A 5.7 mm solar cable leaves a PC V0 junction box through its end wall. This part holds the cable down and closes the wall above it. One million a year.

Set x = 0 at the wall's outer face, positive outward, and z = 0 at the cable's axis. The wall is 2 mm thick. Its V opening is 11 mm wide at z = 0 and 21 mm at the rim, z = 8.7. The cable lies in a saddle 11 mm wide, from x = -2 to 10, whose top is at z = 0. The saddle has 5 mm bore ribs, 1.2 mm wide, at x = 1, 4 and 7.

A V groove, 1.2 mm wide and 0.3 deep, follows the opening at x = -0.9 and the saddle's lands at y = ±4.2.

A lid closes on the rim, whose inner edge has a 0.8 mm chamfer. Liquid potting fills the box to z = 6.2 and must not leak. A 100 N tug on the cable must stop here. Outdoors, -40 to +85 °C.

One moulding does both jobs: a wedge that completes the wall and a half shell over the cable. I mould it in the box's own PC V0, so that the two can be welded ultrasonically.

The wedge fills the V up to the rim and carries on the wall's inner face and chamfer, so the lid meets an unbroken edge. Its 30° flanks let it drop in from above and press home along the whole seam.

A ridge 0.7 mm wide and 0.6 high follows the box's groove. It locates the part, then melts. Its 0.21 mm² section slightly overfills the groove's 0.18, which should close the seam against potting.

The half shell covers the saddle with 1.8 mm of wall above the cable. Its three ribs face those below and share their 5 mm bore, so each bites 0.35 mm into the jacket. The 100 N grip and the seal are to be tested.

CAD program (build123d, mm):

```python
"""Cable clamp. Fills the notch and covers the saddle. Its ridge melts down into the box's groove, but is drawn as moulded.

Drawn in its place on the box, with the origin in the middle of the box's underside: the wall's outer face is at x = 50,
the cable's axis at z = 5.3.
"""

from math import radians, tan
from build123d import *

BOX_L, BOX_W, BOX_H, BOX_R, BOX_WALL, FLOOR_R, DRAFT = 100, 40, 14, 4, 2, 0.5, 1
BED_T = 0.8
FOOT_D = 2
WINDOW_L = 76
WINDOW_W = 13
SEAT, PAD_X = 3.2, 20  # bosses and pads under the terminals
POST_X, POST_Y, POST_D, POST_TIP, POST_H, BOSS_D, HEAD_D, HEAD_H = 33, 12, 2.4, 1.6, 4, 3.6, 4, 1
BARB_X, BARB_L, BARB_H, BARB_OUT = 30, 5, 2.5, 0.8
LEAD_IN = 0.8
SADDLE_L, SADDLE_W, CLAMP_T, NOTCH_ANGLE = 12, 11, 1.8, 30
SEAM_X = BOX_L / 2 - 0.9
SEAM_Y = 4.2
RIDGE = (0.7, 0.6)
CABLE_D, CORE_D, GRIP_D, GRIP_W, GRIP_PITCH = 5.7, 2.6, 5, 1.2, 3
TERMINAL_T = 0.8
PARTING = SEAT + TERMINAL_T + CORE_D / 2  # the cable's axis lies in the parting
SADDLE_X = BOX_L / 2 - BOX_WALL + SADDLE_L / 2
NOTCH_TOP = SADDLE_W / 2 + (BOX_H - PARTING) * tan(radians(NOTCH_ANGLE))
POSTS = [(i * POST_X, j * POST_Y) for i in (-1, 1) for j in (-1, 1)]
BASE = (Align.CENTER, Align.CENTER, Align.MIN)


def box_room():
    """The inside of the box, and the window in its floor."""
    with BuildPart() as room:
        with BuildSketch(Plane.XY.offset(BOX_H)):
            RectangleRounded(BOX_L - 2 * BOX_WALL, BOX_W - 2 * BOX_WALL, BOX_R - BOX_WALL)
        extrude(amount=BOX_WALL - BOX_H, taper=DRAFT)
        fillet(room.faces().sort_by(Axis.Z)[0].edges(), BOX_WALL / 2)
        with BuildSketch(Plane.XY.offset(BOX_WALL)):
            RectangleRounded(WINDOW_L, WINDOW_W, BOX_WALL)
        extrude(amount=-BOX_WALL, taper=DRAFT)
        with BuildSketch(Plane.XY.offset(BOX_H)):  # the rim's lead-in for the lid
            RectangleRounded(BOX_L - 2 * (BOX_WALL - LEAD_IN), BOX_W - 2 * (BOX_WALL - LEAD_IN), BOX_R - BOX_WALL + LEAD_IN)
        extrude(amount=-BOX_WALL, taper=45)
    return room.part


def cable_seat():
    """The room of the cable between saddle and clamp; three ribs bite into its jacket."""
    with BuildPart() as seat:
        with Locations(Location((SADDLE_X, 0, PARTING), (0, 90, 0))):
            Cylinder(CABLE_D / 2, SADDLE_L + 2 * BOX_WALL)
            with Locations((0, 0, -GRIP_PITCH), (0, 0, 0), (0, 0, GRIP_PITCH)):
                Cylinder(CABLE_D, GRIP_W, mode=Mode.SUBTRACT)
            Cylinder(GRIP_D / 2, SADDLE_L)
    return seat.part


def make_diode_box(staked=True):
    """The box with its end wall still whole: the clamp's wedge is cut from it. Its posts are moulded tapered and melted over the terminals."""
    with BuildPart() as box:
        with BuildSketch(Plane.XY.offset(PARTING)) as waist:
            RectangleRounded(BOX_L, BOX_W, BOX_R)
        extrude(amount=BOX_H - PARTING, taper=DRAFT)
        extrude(waist.sketch, amount=-PARTING, taper=DRAFT)
        fillet(box.faces().sort_by(Axis.Z)[0].edges(), FLOOR_R)
        add(box_room(), mode=Mode.SUBTRACT)
        with BuildSketch():  # feet under the floor
            with Locations(*POSTS):
                Circle(FOOT_D / 2)
        extrude(amount=-BED_T)
        with BuildSketch(Plane.XY.offset(BOX_WALL)):  # supports of the terminals
            with Locations(*POSTS, *GridLocations(2 * PAD_X, 2 * POST_Y, 2, 2)):
                Circle(BOSS_D / 2)
        extrude(amount=SEAT - BOX_WALL, taper=DRAFT)
        with Locations(*[(x, y, SEAT) for x, y in POSTS]):
            Cylinder(POST_D / 2, TERMINAL_T, align=BASE)
            with Locations((0, 0, TERMINAL_T)):
                if staked:
                    Cylinder(HEAD_D / 2, HEAD_H, align=BASE)
                else:
                    Cone(POST_D / 2, POST_TIP / 2, POST_H, align=BASE)
        for x in (-BARB_X, BARB_X):  # ramped barbs for the lid
            with BuildSketch(Plane.YZ.offset(x).shift_origin((x, 0, PARTING))):
                with Locations((BOX_W / 2, 0)):
                    Polygon((-BARB_OUT, 0), (BARB_OUT, 0), (BARB_OUT, BARB_OUT), (-BARB_OUT, BARB_OUT + BARB_H), align=None)
                mirror(about=Plane.YZ)
            extrude(amount=BARB_L / 2, both=True)
    return box.part


def half_shell(way):
    """The saddle (way = -1) or the clamp (1) round the cable, before its seat is sunk."""
    with BuildPart() as shell:
        with BuildSketch(Plane.XY.offset(PARTING)):
            with Locations((SADDLE_X, 0)):
                Rectangle(SADDLE_L, SADDLE_W)
        extrude(amount=way * (CABLE_D / 2 + CLAMP_T), taper=DRAFT)
        fillet(shell.faces().sort_by(Axis.Z, reverse=way > 0)[0].edges().filter_by(Axis.X), CABLE_D / 2)
    return shell.part


def notch():
    """A V through the box's end, down to the saddle."""
    with BuildPart() as vee:
        with BuildSketch(Plane.YZ.offset(BOX_L / 2)):
            Polygon((-SADDLE_W / 2, PARTING), (SADDLE_W / 2, PARTING), (NOTCH_TOP, BOX_H), (-NOTCH_TOP, BOX_H), align=None)
        extrude(amount=2 * BOX_WALL, both=True)
    return vee.part


def seam(wide, high):
    """A V-shaped bead across the notch's floor, up both its flanks and along both lands of the saddle."""
    foot, tip = (SEAM_X, SADDLE_W / 2, PARTING), (SADDLE_X + SADDLE_L / 2, SEAM_Y, PARTING)
    runs = [((SEAM_X, 0, PARTING), foot), (foot, (SEAM_X, NOTCH_TOP, BOX_H)), ((SEAM_X, SEAM_Y, PARTING), tip)]
    with BuildPart() as bead:
        for start, end in runs:
            way = Vector(end) - Vector(start)
            with BuildSketch(Plane(start, x_dir=(1, 0, 0) if way.Y else (0, 1, 0), z_dir=way)):
                Polygon((wide / 2, 0), (0, high), (-wide / 2, 0), (0, -high), align=None)
            extrude(amount=way.length + high)
        mirror(about=Plane.XZ)
    return bead.part


with BuildPart() as clamp:
    add([make_diode_box(), half_shell(-1)])
    add(notch() + seam(*RIDGE), mode=Mode.INTERSECT)
    add(half_shell(1))
    add(cable_seat(), mode=Mode.SUBTRACT)

result = clamp.part
```
